- Job: the outer casing of a lighting trunking feed unit, and its protective earth. 30,000 a year.
- Datum: the open mouth and the long axis.
- The next trunking length joins at the mouth: 45.5 mm square outside, index hole 3.2 mm at 8 mm on the far side.
- An M6 joint bolt crosses at 47.5 mm through 6.4 mm holes, with 2 kN. Inside, a plastic tube spaces the walls; its ends are 45 degree cones, 9.7 mm wide at the wall.
- An M4 earth screw sits at 86 mm on the near side and clamps a copper strap to the inner face.
- The outside is painted, except for a land of bare zinc in and round the far bolt hole, where the clamp of the next length's joint takes the earth.
- The plastic core inside is 43.5 mm square. It leaves 3.3 mm free along the far wall, from 6 mm above the axis upwards.
- The other end enters a socket whose floor, at 142.5 mm, carries 6 mm foam to be squeezed by 25 to 40%.
- Once joined and cabled, the casing must keep out dust and water jets (IP55). The next length's joint seals the mouth and the index hole.

The casing has one section along its whole length and must carry the earth, so it is roll-formed from 0.8 mm galvanised strip. That leaves a 43.9 mm bore, 0.2 mm a side round the plastic core.

A lock seam closes the tube without burning off the zinc along the joint. Its hooks fold inwards by 2.9 mm, into the free strip along the far wall, so nothing stands proud of the outside. The seam starts just above the rim of the bolt hole.

At the joint bolt both walls are swaged inwards at 45 degrees to lie in the tube's cones. The finished hole is 6.4 mm, and the bolt draws the rims tighter. This also fixes the core lengthwise with no extra screw.

A length of 138.5 mm sinks the end 2 mm into the foam, a squeeze of 33%. The earth hole is 4.5 mm, which gives the M4 screw clearance.

The part in build123d (millimetres):

```python
"""Sleeve."""

from math import cos, radians, sin, tan
from build123d import *

SLEEVE, SLEEVE_L, SHEET, SLEEVE_R = 45.5, 138.5, 0.8, 0.8
BORE = SLEEVE - 2 * SHEET
SEAM_Z, SEAM_W, SEAM_ANGLE = 9, 7.4, 60
HEM_R, HEM_LEG, HEM_SET = 0.65, 6.3, 5  # the lock seam's hooks are pressed down until they lie on each other in mastic
SEAM_INSET = 2 * (HEM_R + SHEET) + 0.02  # each fold bears on the other edge
BOLT_X, BOLT_D = 47.5, 6.4
LIP_D, LIP_ANGLE = 9.4, 45  # the hole's rim is swaged into a cone of the bolt tube, and the joint bolt draws it tight
EARTH_X, EARTH_HOLE = 86, 4.5
INDEX_X, INDEX_D = 8, 3.2


def straights(legs, t):
    """The flat length of each leg. A leg is (length between mid-line corners, turn after it, inside radius)."""
    setbacks = [(r + t / 2) * tan(radians(min(abs(turn), 90) / 2)) for _, turn, r in legs]
    return [leg[0] - before - after for leg, before, after in zip(legs, [0] + setbacks, setbacks)]


def folded(start, heading, legs, t):
    """The section of a strip that is bent along its legs."""
    with BuildSketch() as strip:
        with BuildLine():
            at, way = Vector(start), Vector(heading)
            for flat, (_, turn, r) in zip(straights(legs, t), legs):
                edge = Line(at, at + way * flat)
                if turn:
                    edge = JernArc(edge @ 1, way, r + t / 2, turn)
                at, way = edge @ 1, edge % 1
        trace(line_width=t)
    return strip.sketch


def sleeve_legs():
    """From the upper hem of the lock seam round the tube to the lower one."""
    side, slope, knee = SLEEVE - SHEET, SEAM_INSET / sin(radians(SEAM_ANGLE)), SEAM_Z - SHEET
    run = slope * cos(radians(SEAM_ANGLE))
    return [(HEM_LEG, 180 + HEM_SET, HEM_R), (side / 2 - SEAM_Z, 90, SLEEVE_R), *[(side, 90, SLEEVE_R)] * 3,
            (side / 2 + knee - run, SEAM_ANGLE, SLEEVE_R), (slope, -SEAM_ANGLE, SLEEVE_R),
            (SEAM_W + SHEET, -180 - HEM_SET, HEM_R), (HEM_LEG, 0, 0)]


FOLD = HEM_R + SHEET / 2
SEAM_START = Vector(BORE / 2 - HEM_R, SEAM_Z + FOLD) + Vector(-FOLD, HEM_LEG - FOLD).rotate(Axis.Z, -HEM_SET)
BOLT_AXIS, PIERCED_D = Axis((BOLT_X, 0, 0), (0, 1, 0)), 5.7  # the bolt holes before swaging
NEAR_HOLES = [(BOLT_X, PIERCED_D), (EARTH_X, EARTH_HOLE)]
FAR_HOLES = [(INDEX_X, INDEX_D), (BOLT_X, PIERCED_D)]
swaged = True

slope = (LIP_D - BOLT_D - SHEET * sin(radians(LIP_ANGLE))) / 2 / cos(radians(LIP_ANGLE))
rim = LIP_D / 2 + 1
with BuildPart() as sleeve:
    with BuildSketch(Plane.YZ):
        add(folded(SEAM_START, Vector(0, -1).rotate(Axis.Z, -HEM_SET), sleeve_legs(), SHEET))
    extrude(amount=SLEEVE_L)
    for holes, depth in ((NEAR_HOLES, SLEEVE), (FAR_HOLES, -SLEEVE)):
        with BuildSketch(Plane.XZ):
            for x, d in holes:
                with Locations((x, 0)):
                    Circle(d / 2)
        extrude(amount=depth, mode=Mode.SUBTRACT)
    if swaged:
        with Locations(Plane.XZ * Pos(BOLT_X, 0)):
            Hole(rim)
        with BuildSketch():
            add(folded((BOLT_X + rim, (SLEEVE - SHEET) / 2), (-1, 0), [(1, LIP_ANGLE, SHEET / 2), (slope, 0, 0)], SHEET))
            mirror(about=Plane.XZ)
        revolve(axis=BOLT_AXIS)

result = sleeve.part
```
